A robot's forearm has two toothed belts running in an open pocket on its side. This piece closes the pocket. Datum: the forearm's flat seat, and the wrist axis that crosses it; distances run rearwards, in mm.

- Seat outline: half-height about 37 at the wrist axis, with a round nose in front, 43 at 142, and 30 at the rear end, 291. The outside should run on from the forearm's.
- O-ring, 2 mm cord, in the forearm's groove: from −25.5 to 279, half-height 24.5 in front and 28.5 at the rear.
- M3 threads at −30 on the centre line, and at 0 (±30), 74 (±32), 152 (±35) and 284 (±14).
- Pulleys stand 11 above the seat: Ø36 over the belt at 0, and Ø37.6 at 202.5, which shifts 1.5 either way for tensioning.
- Height over the seat: at most 20.
- IP54, knocks in use; 1,000 a year.

The outside is a curved continuation of the forearm, so I cast it in aluminium A356, in sand with the rim down. The rim is then faced flat, because it has to press the O-ring evenly.

The cover stands 17 mm high. A room 12 mm deep leaves 5 mm of outer wall along the middle, less towards the curved edges, and clears the pulley ends by 1 mm. That is too little to trust to a cast surface, so two round pockets are milled 0.6 mm deeper over the pulleys. They leave 4.4 mm of wall at their centres. The rear pocket is Ø43, because the pulley and its shift sweep 37.6 + 3 = 40.6 mm.

All nine screws pass outside the O-ring, so no screw hole opens into the sealed room. Their heads are sunk and bear on 5 mm of metal; only the rear pair, where the cover is low, stand out by up to about 1 mm at their outer edges. The room's sides have 4° of draft.

At the room's two rear corners the outside curves down towards the floor. A sharp floor edge would leave only about 2 mm there, and sand casting wants at least 3 mm. So the edge of the room's floor is rounded by 5 mm all round; this leaves 3 mm to cast and still clears the pulleys and the belt. The room's upright corners have a radius of 10 mm, so that this round can run through them. The rear pocket, milled afterwards, leaves close to 3 mm at its upper and lower edges.

The model, in build123d:

```python
"""Belt cover. The wrist axis lies at x = 660, z = 0, and x runs forwards; the seat is y = -50, and the cover rises from it towards -y."""

import math
from functools import cache
from typing import NamedTuple
from build123d import *

WRIST_X = 660
SEAM_X = 338
FOREARM_X = SEAM_X + 1
FOREARM_ROWS = [(FOREARM_X, -52, 52, -52, 52, 0.56), (380, -60, 54, -53, 53, 0.64), (425, -66, 54, -52, 52, 0.77), (470, -67, 54, -50, 50, 0.87),
                (518, -67, 54, -47, 47, 0.94), (565, -67, 54, -44, 44, 0.98), (612, -67, 54, -41, 41, 1), (WRIST_X, -67, 54, -40, 40, 1)]
COVER_Y = -50
COVER_X = 368
MOTOR_WALL = -37
A5_SPAN = 202.5
A6_SPAN = 126
PITCH = {3: 0.5, 4: 0.7, 5: 0.8, 6: 1, 8: 1.25, 10: 1.5}
CLEARANCE = {3: 3.4, 4: 4.5, 5: 5.5, 6: 6.6, 8: 9}
HEAD = {3: (5.5, 2.5), 4: (7, 3), 5: (8.5, 4), 6: (10, 5), 8: (13, 6)}
X = Vector(1, 0, 0)
Y = Vector(0, 1, 0)
CUT, KEEP = Mode.SUBTRACT, Mode.INTERSECT


def facing(at, way):
    """The plane through at that looks along way."""
    across = Y if abs(way.X) > 0.9 else X
    return Plane(at, x_dir=across - way * across.dot(way), z_dir=way)


def outline(points, radius=0):
    """A polygon with round corners."""
    if sum(a[0] * b[1] - a[1] * b[0] for a, b in zip(points, [*points[1:], points[0]])) < 0:
        points = points[::-1]
    with BuildSketch() as sketch:
        Polygon(*points, align=None)
        if radius:
            fillet(sketch.vertices(), radius)
    return sketch.sketch


def oblong(u0, u1, v0, v1, radius=0):
    return outline([(u0, v0), (u1, v0), (u1, v1), (u0, v1)], radius)


def pad(sketch, plane, height, draft=0, mode=Mode.ADD):
    """Extrudes a sketch from a plane, against its normal if height is negative."""
    face = plane * sketch.face()
    way = plane.z_dir * math.copysign(1, height)
    return extrude(face if face.normal_at().dot(way) > 0 else -face, abs(height), dir=way, taper=draft, mode=mode)


def side(y):
    """Sketch plane with x across and z up."""
    return Plane.XZ.offset(-y)


def quarters(x, right, left, bottom, top, full):
    """A section across x in four curves, with draft from y = 0. full: 0.55 is an ellipse, 1 nearly square."""
    middle = (bottom + top) / 2
    return [Edge.make_bezier((x, 0, z), (x, full * y, z - math.copysign(0.02 * y, z - middle)), (x, y, middle + full * (z - middle)), (x, y, middle))
            for y, z in ((right, top), (left, top), (left, bottom), (right, bottom))]


def lofted(rows, wall=0):
    return Solid.make_loft([Wire(quarters(x, r + wall, l - wall, b + wall, t - wall, full)) for x, r, l, b, t, full in rows])


class Holes(NamedTuple):
    """Like holes that start at points on a face looking along way. kind: drill (through), blind, flat (bottom), fit (H7) or tap."""

    points: list
    way: Vector
    d: float
    depth: float
    kind: str = "drill"
    fine: float = 0
    drilled: float = 0
    lead: float = 0

    @property
    def pitch(self):
        return self.fine or PITCH[self.d]

    @property
    def core_depth(self):
        return self.drilled or self.depth + 2 * self.pitch

    def section(self):
        r = self.d / 2
        corners = [(0, 0), *([(r + self.lead, 0), (r, -self.lead)] if self.lead else [(r, 0)]), (r, -self.depth)]
        if self.kind == "blind":
            return [*corners, (0, -self.depth - 0.6 * r)]
        if self.kind != "tap" and not self.drilled:
            return [*corners, (0, -self.depth)]
        core = r - (self.pitch / 2 if self.kind == "tap" else 0.1)
        return [*corners, (core, -self.depth), (core, -self.core_depth), (0, -self.core_depth - core * math.tan(math.radians(20)))]

    def threads(self):
        return [{"male": False, "d": self.d, "pitch": self.pitch, "from": list(p), "to": list(Vector(p) - self.way * self.depth)} for p in self.points]


def drill(*patterns):
    for holes in patterns:
        tool = Solid.revolve(Face(Wire.make_polygon([(r, 0, h) for r, h in holes.section()])), 360, Axis.Z)
        add([tool.moved(facing(p, holes.way).location) for p in holes.points], mode=CUT)


class Bolts(NamedTuple):
    """Socket cap screws whose heads bear at points and look along way; grip is the thickness that they clamp."""

    points: list
    way: Vector
    size: int
    length: int
    grip: float

    def clear(self, depth=0):
        return Holes(self.points, self.way, CLEARANCE[self.size], depth or self.grip)

    def tapped(self, through=0):
        depth = through or math.ceil(self.length - self.grip + 1.5 * PITCH[self.size])
        return Holes([Vector(p) - self.way * self.grip for p in self.points], self.way, self.size, depth, "tap")

    def seats(self, height):
        return Holes([Vector(p) + self.way * height for p in self.points], self.way, HEAD[self.size][0] + 1, height, "flat")

    def moved(self, place):
        return self._replace(points=[spot(place, p) for p in self.points], way=heading(place, self.way))

    def places(self, frame=Location()):
        return [frame * facing(p, self.way).location for p in self.points]


def spot(place, point):
    return (place * Pos(Vector(point))).position


def heading(place, way):
    return spot(place, way) - place.position


WRIST_AT = Vector(WRIST_X, 0, 0)
A5_MOTOR, A6_MOTOR = (Vector(WRIST_X - span, MOTOR_WALL, 0) for span in (A5_SPAN, A6_SPAN))
COVER_BOLTS = Bolts([(WRIST_X + 30, COVER_Y - 5, 0), *[(x, COVER_Y - 5, hand * z) for x, z in ((376, 14), (508, 35), (586, 32), (WRIST_X, 30)) for hand in (1, -1)]], -Y, 3, 12, 5)


@cache
def forearm_skin():
    """Forearm, belt cover and fork cheek as one body."""
    right, left = quarters(*FOREARM_ROWS[-1])[:2]
    with BuildPart() as skin:
        add(lofted(FOREARM_ROWS))
        revolve(Face(Wire([right, left, Edge.make_line(left @ 1, right @ 1)])), Axis(WRIST_AT, Y), 180)
    return skin.part


def belt_pocket(rear, half, corner=6):
    return outline([(rear, -half), (570, -half), (610, -22), (674, -22), (683, -9), (683, 9), (674, 22), (610, 22), (570, half), (rear, half)], corner)


@cache
def belt_cover_body():
    with BuildPart() as body:
        add(forearm_skin())
        pad(oblong(COVER_X + 0.6, 720, -70, 70), side(COVER_Y), 40, 2, KEEP)
    return body.part


def belt_cover_room():
    with BuildPart() as room:
        pad(belt_pocket(428, 24, 10), side(COVER_Y), 12, 4)
        # The floor's round edge leaves 3 mm to cast where the outside curves down
        fillet(room.faces().sort_by(Axis.Y)[0].edges(), 5)
    return room.part


COVER_CUTS = [COVER_BOLTS.seats(12), COVER_BOLTS.clear(), *[Holes([(x, COVER_Y - 10, 0)], Y, d, 2.6, "flat") for x, d in ((A5_MOTOR.X, 43), (WRIST_X, 37))]]

with BuildPart() as cover:
    add(belt_cover_body())
    add(belt_cover_room(), mode=CUT)
    drill(*COVER_CUTS)

result = cover.part
```
